A harvest crate with 100 kg in it stands on a robot's aluminium deck, and one of these at each end must keep it from sliding when the robot brakes on a slope, which pushes with up to 600 N. The crate's foot is 522 mm long and 336 mm wide with 10 mm corner radii, needs 2 mm of play at each end, and has a ledge that stands 5 mm proud from 24 mm above the deck. The deck weighs about 4 kg and is lifted out by hand for service, and the same pieces should give the hands a hold; rain and mud reach them, and 100 are needed a year.

The ledge overhangs the gap, so the stop must stay below 24 mm. A standard channel of 20 x 20 x 2 mm leaves 4 mm under it.

The channel lies on one flange, with its back to the crate and its open side away from it. The back gives the crate a smooth face, and fingers find a slot 16 mm high and 18 mm deep under the upper flange to lift the deck by.

It is 300 mm long, inside the 316 mm of straight foot between the crate's corner radii. If the 600 N acts 10 mm above the deck, the 2 mm wall sees 6 Nm over that length, or 30 MPa. Aluminium can be welded straight to the deck and needs no coating. Two saw cuts make the piece; it has no holes. The saw leaves sharp edges at the ends, which hands can reach as they lift the deck: these are broken by 0.3 mm all round before the piece is welded on.

CAD program (FreeCAD, mm):

```python
"""Crate stop, drawn lying on its back: z = 0 is the face toward the crate, and z points away from it. On the deck it lies on one flange."""

import FreeCAD as App
import Part
from FreeCAD import Vector

CRATE_STOP = 20
CRATE_STOP_WALL = 2
CRATE_STOP_L = 300
EDGE_BREAK = 0.3  # on the sawn ends, which hands can reach

half, wall = CRATE_STOP / 2, CRATE_STOP_WALL
# its back faces the crate, and its open side is a grip to lift the deck by
stop = Part.makeBox(CRATE_STOP_L, CRATE_STOP, CRATE_STOP, Vector(-CRATE_STOP_L / 2, -half, 0))
stop = stop.cut(
    Part.makeBox(
        CRATE_STOP_L,
        CRATE_STOP - 2 * wall,
        CRATE_STOP - wall,
        Vector(-CRATE_STOP_L / 2, wall - half, wall),
    )
)
ends = [e for e in stop.Edges if abs(abs(e.CenterOfMass.x) - CRATE_STOP_L / 2) < 1e-4]
stop = stop.makeChamfer(EDGE_BREAK, ends)

result = stop
Part.show(result)
```
